Fingers turn this piece to drive a micrometer spindle, and the user reads hundredths of a millimetre on it. The spindle's shoulder is the datum; forward is towards the tip.
- The spindle has a Ø4.17 seat, 3 mm long, behind a Ø5.5 shoulder. A Ø9 cap with an M3 stud clamps the piece there, and it must turn freely for zeroing when the cap is loose.
- One turn is 0.5 mm.
- A fixed scale sleeve, Ø10.5, has its zero line 24 mm ahead of the shoulder at zero. A Ø10 ring sits behind the sleeve.
- A nut's end, Ø6.6, must stop the piece half a millimetre past zero.
- A plate and a block lie 7.5 mm from the axis.
- Handled daily and wiped with alcohol. 500 a year.

One turn moves 0.5 mm, so 50 lines read 0.01 mm each. They are engraved on a bevel that falls from 13 to 11.3 mm over 3.5 mm, which brings them close to the fixed scale. At the edge they are 0.71 mm apart, and every fifth is longer. Without figures the ten long lines look alike, and the user can't tell 0.05 from 0.10 mm. So the figures 0, 5, 10 and so on to 45 are engraved 1.5 mm high at the long lines, on the Ø13 band behind the bevel. They count up as the piece is screwed back.

The hollow is 10.7 mm wide and 24 mm deep. It clears the sleeve by 0.1 mm all round, puts the front edge on the zero line, and its floor meets the nut's end as the stop. The floor is 3.5 mm thick, thicker than the 3 mm seat is long, so the cap really clamps it.

The knurl is 14 mm across and leaves 0.5 mm to plate and block. It is cut, not pressed, because the grip is hollow and must stay round.

Brass C360 turns and engraves cleanly. Both bores are cut in one chucking so the edge runs true, and satin chrome protects it from hands.

The model, in build123d:

```python
"""Thimble. x runs rearward from the front edge; the spindle's shoulder is at x = 24, on the hollow's floor."""

from math import atan2, degrees, radians, tan
from build123d import *

REARWARD = (1, 0, 0)
thimble_d, thimble_len, bevel_d, bevel_len = 13, 27.5, 11.3, 3.5
knurl_d, knurl_len, knurl_chamfer = 14, 13, 0.5
knurl_starts, knurl_pitch, knurl_depth, knurl_root, knurl_vee = 40, 2, 0.3, 0.2, 120  # in a section along the axis
thimble_bore, thimble_depth = 10.7, 24
hub_d = 4.2
divisions, tick_w, tick_depth = 50, 0.2, 0.1
thimble_ticks = (1.8, 2.6)
figure_x, figure_h = 4, 1.5  # on the band behind the bevel
bevel_angle = degrees(atan2((thimble_d - bevel_d) / 2, bevel_len))
thimble_outline = [
    (0, bevel_d), (bevel_len, thimble_d), (thimble_len - knurl_len, thimble_d), (thimble_len - knurl_len + knurl_chamfer, knurl_d),
    (thimble_len - knurl_chamfer, knurl_d), (thimble_len, knurl_d - 2 * knurl_chamfer)]


def turn(outline, mode=Mode.ADD):
    """Revolves an outline about the x axis."""
    with BuildSketch(mode=Mode.PRIVATE) as half:
        Polygon((outline[-1][0], 0), *[(x, d / 2) for x, d in reversed(outline)], (outline[0][0], 0), align=None)
    revolve(half.sketch, Axis.X, mode=mode)


def hole(at, way, d, depth, point=180):
    """A hole of full diameter to its depth, ending flat or in the drill's point."""
    plane = Plane(at, z_dir=way)
    with BuildSketch(Plane(at, x_dir=way, z_dir=plane.x_dir), mode=Mode.PRIVATE) as half:
        Polygon((0, 0), (depth + d / 2 / tan(radians(point / 2)), 0), (depth, d / 2), (0, d / 2), align=None)
    revolve(half.sketch, Axis(at, way), mode=Mode.SUBTRACT)


def knurl_diamond():
    """One point of the knurl, as right-hand and left-hand grooves leave it."""
    with BuildPart() as diamond:
        for depth in (knurl_depth + 0.03, 0):
            r = knurl_d / 2 - depth
            length = knurl_pitch - knurl_root - 2 * (knurl_depth - depth) * tan(radians(knurl_vee / 2))
            width = length / knurl_pitch * r * radians(360 / knurl_starts)
            with BuildSketch(Plane.XY.offset(r)):
                Polygon((length / 2, 0), (0, width / 2), (-length / 2, 0), (0, -width / 2), align=None)
        loft(ruled=True)
    return diamond.part


diamond = knurl_diamond()
with BuildPart() as thimble:
    turn([(0, knurl_d - 2 * knurl_depth), (thimble_len, knurl_d - 2 * knurl_depth)])
    # The bores come before the knurl, whose many faces slow every later cut
    hole((0, 0, 0), REARWARD, thimble_bore, thimble_depth)
    hole((0, 0, 0), REARWARD, hub_d, thimble_len)
    with Locations([Rot(360 * (i + row / 2) / knurl_starts, 0, 0) * Pos(thimble_len - row * knurl_pitch / 2)
                    for row in range(round(2 * knurl_len / knurl_pitch) + 1) for i in range(knurl_starts)]):
        add(diamond)
    turn(thimble_outline, Mode.INTERSECT)
    on_bevel = Pos(0, 0, bevel_d / 2) * Rot(0, -bevel_angle, 0)
    for length, every in zip(thimble_ticks, (1, 5)):
        with Locations([Rot(360 * i / divisions, 0, 0) * on_bevel for i in range(0, divisions, every)]):
            Box(2 * length, tick_w, 2 * tick_depth, mode=Mode.SUBTRACT)
    # Figures at the long lines. They run against the turn that screws the thimble back, so the reading counts up
    for i in range(0, divisions, 5):
        around = Plane.XY.rotated((-360 * i / divisions, 0, 0))
        with BuildSketch(around.offset(thimble_d / 2 - tick_depth)), Locations((figure_x, 0)):
            Text(str(i), 1.4 * figure_h, align=(Align.MIN, Align.CENTER))  # a font's size is 1.4 times its figures' height
    extrude(amount=2 * tick_depth, mode=Mode.SUBTRACT)  # all figures in one cut

result = thimble.part
```
